Two optical sensors look at the floor from the underside of a small drone's circuit board. They need a cover that keeps fingers and stray light off the board and leaves both views free.

All sizes are from the board's underside and the centre of the flow sensor.
- Board: 0.8 mm thick, with four 1.0 mm holes at (±10.4, ±9.6) mm.
- Flow sensor: 6 x 6 mm at the centre; its lens barrel is 4.2 mm across and ends 4.7 mm below the board.
- Range sensor: 4.4 x 2.4 x 1.0 mm at y = -7.4 mm, long side along x. Its view widens toward the floor.
- The hull's opening round the cover is 24.0 x 22.4 mm. The cover's face should lie flush with the hull, 5.1 mm below the board.
- Load: a fingertip's touch.
- It stays on the board for life.
- Needed: 50,000 a year.

Black nylon blocks stray light and can be melted over at the joint, so I injection mould the cover in PA6 with 0.7 mm walls.

It is a tray of 23.6 x 22 mm, 5.1 mm deep, which leaves at least 0.2 mm to the hull all round. A 4.6 mm hole clears the lens barrel by 0.2 mm a side, and the lens ends 0.4 mm inside the face, where the floor doesn't scratch it. In front of the range sensor a funnel opens from a 5.4 x 2.8 mm hole to 8.6 x 4.6 mm at the face, following the widening view. Apart from these two openings the floor is closed. Rows of 3 x 0.8 mm air slots, with a few others beside them, would open about 60 mm², 12% of the face, to stray light; air gets in through the funnel without them.

Between the funnel and the side wall next to it the cover is solid, level with the funnel's roof, 3.3 mm in from the face. Left open, this gap would be a groove 2.1 mm deep, 0.33 mm wide at its mouth and sharp at its bottom. The mould would need a steel blade that thin, which soon bends or chips. The solid part is up to 1.6 mm thick, so its surface may sink a little, which does no harm here.

Square posts in the corners bear on the board. From each a 0.88 mm stud goes through its hole and stands 1.3 mm proud as moulded. Heat turns that end into a head about 1.8 mm wide. This needs no screws in a crowded board, but the cover can't be taken off and reused.

CAD program (build123d, mm):

```python
"""Sensor cover. Black cover over the flow and range sensors; four studs are heat-staked through the main board.
The board's underside is at z = 10.9 and the cover's face at z = 5.8; x and y start from the centre of the flow sensor."""

import math
from build123d import *

CORNERS = {"front left": (1, -1), "front right": (-1, -1), "rear right": (-1, 1), "rear left": (1, 1)}
BOARD_T = 0.8
MAIN_Z = 10.9
MAIN_TOP = MAIN_Z + BOARD_T
TOF = (4.4, 2.4, 1)
TOF_Y = -7.4
LENS_D = 4.2
BELLY_Z = 5.8
STAKE_PROUD, STAKE_HEAD, STAKE_PLAY = 1.5, 2, 0.12  # a stud's free length and its head, in diameters; its play in the hole
COVER = (23.6, 22)
COVER_WALL = 0.7
COVER_STUDS, COVER_HOLE = [(10.4 * sx, 9.6 * sy) for sx, sy in CORNERS.values()], 1


def corners(plan):
    """Each corner with the directions of the sides that meet in it, and its turn."""
    for k, (x, y, r) in enumerate(plan):
        here = Vector(x, y)
        come, go = (here - Vector(*plan[k - 1][:2])).normalized(), (Vector(*plan[(k + 1) % len(plan)][:2]) - here).normalized()
        yield here, r, come, go, math.atan2(come.cross(go).Z, come.dot(go))


def inset(plan, by):
    """The plan with every side moved inward."""
    out = []
    for here, r, come, go, turn in corners(plan):
        point = here + Vector(0, 0, 1).cross(come + go).normalized() * (by / math.cos(turn / 2))
        out.append((point.X, point.Y, r and max(r - by * math.copysign(1, turn), 0.3)))
    return out


def outline(plan, z=0):
    """The closed outline of a plan, with its corners rounded."""
    arcs, up = [], Vector(0, 0, z)
    for here, r, come, go, turn in corners(plan):
        run, sag = r * math.tan(abs(turn) / 2), r / math.cos(turn / 2) - r
        arcs.append((here + up - come * run, here + up + (go - come).normalized() * sag, here + up + go * run))
    edges = []
    for arc, following in zip(arcs, arcs[1:] + arcs[:1]):
        if (arc[0] - arc[2]).length > 1e-6:
            edges.append(Edge.make_three_point_arc(*arc))
        edges.append(Edge.make_line(arc[2], following[0]))
    return Wire(edges)


def rectangle(w, l, r=0, x=0, y=0):
    return [(x + sx * w / 2, y + sy * l / 2, r) for sx, sy in ((1, -1), (1, 1), (-1, 1), (-1, -1))]


def prism(plan, z0, z1, draft=0):
    """A plan drawn from z0 to z1, narrowing by the draft angle."""
    if not draft:
        return Solid.extrude(Face(outline(plan, z0)), (0, 0, z1 - z0))
    return Solid.make_loft([outline(plan, z0), outline(inset(plan, abs(z1 - z0) * math.tan(math.radians(draft))), z1)], ruled=True)


def post(x, y, z0, z1, d0, d1=None):
    """A round post or bore, d0 across at z0 and d1 at z1."""
    plane = Plane((x, y, z0), z_dir=(0, 0, math.copysign(1, z1 - z0)))
    return Solid.make_cone(d0 / 2, d1 / 2, abs(z1 - z0), plane) if d1 else Solid.make_cylinder(d0 / 2, abs(z1 - z0), plane)


def stud(x, y, root, face, d, staked):
    """A stud from its root through the far face of the other piece: long as moulded, or with its head heat-staked on that face."""
    proud = math.copysign(STAKE_PROUD * d, face - root)
    if not staked:
        return post(x, y, root, face + proud, d)
    return post(x, y, root, face, d).fuse(post(x, y, face, face + proud / STAKE_HEAD ** 2, STAKE_HEAD * d))


def tof_well(depth=0):
    """The funnel in front of the bottom range sensor, or the surface that far round it."""
    return prism(rectangle(8.6 + 2 * depth, 4.6 + 2 * depth, 1.3 + depth, 0, TOF_Y), BELLY_Z, BELLY_Z + 2.6 + depth, 8)


staked = True  # as fitted, with the heads formed; False gives the part as moulded

plan = rectangle(*COVER, 1.1)
with BuildPart() as part:
    add(prism(plan, MAIN_Z, BELLY_Z, 1))
    add(prism(inset(plan, COVER_WALL), MAIN_Z, BELLY_Z + COVER_WALL, 1), mode=Mode.SUBTRACT)
    for x, y in COVER_STUDS:
        add(prism(rectangle(1.7, 1.7, 0.4, x + math.copysign(0.1, x), y + math.copysign(0.1, y)), MAIN_Z, BELLY_Z + 0.3, -0.6))
        add(stud(x, y, MAIN_Z, MAIN_TOP, COVER_HOLE - STAKE_PLAY, staked))
    add(tof_well(COVER_WALL))
    # solid between the funnel and the side wall, where a groove would need a thin blade in the mould
    add(prism(rectangle(9, 3, 0, 0, TOF_Y - 1.8), BELLY_Z + 0.3, BELLY_Z + 2.6 + COVER_WALL, 1))
    add(tof_well(), mode=Mode.SUBTRACT)
    add(prism(rectangle(TOF[0] + 1, TOF[1] + 0.4, 0.5, 0, TOF_Y), BELLY_Z, MAIN_Z), mode=Mode.SUBTRACT)
    add(prism(rectangle(8.8, 8.6, 0.8), BELLY_Z + 0.3, BELLY_Z + 0.3 + COVER_WALL, 3))
    add(prism(rectangle(7.4, 7.4, 0.6), BELLY_Z, BELLY_Z + 0.3, 20), mode=Mode.SUBTRACT)
    with BuildSketch(Plane.XY.offset(BELLY_Z)):
        Circle(LENS_D / 2 + 0.2)
    extrude(amount=1.2, mode=Mode.SUBTRACT)

result = part.part
```
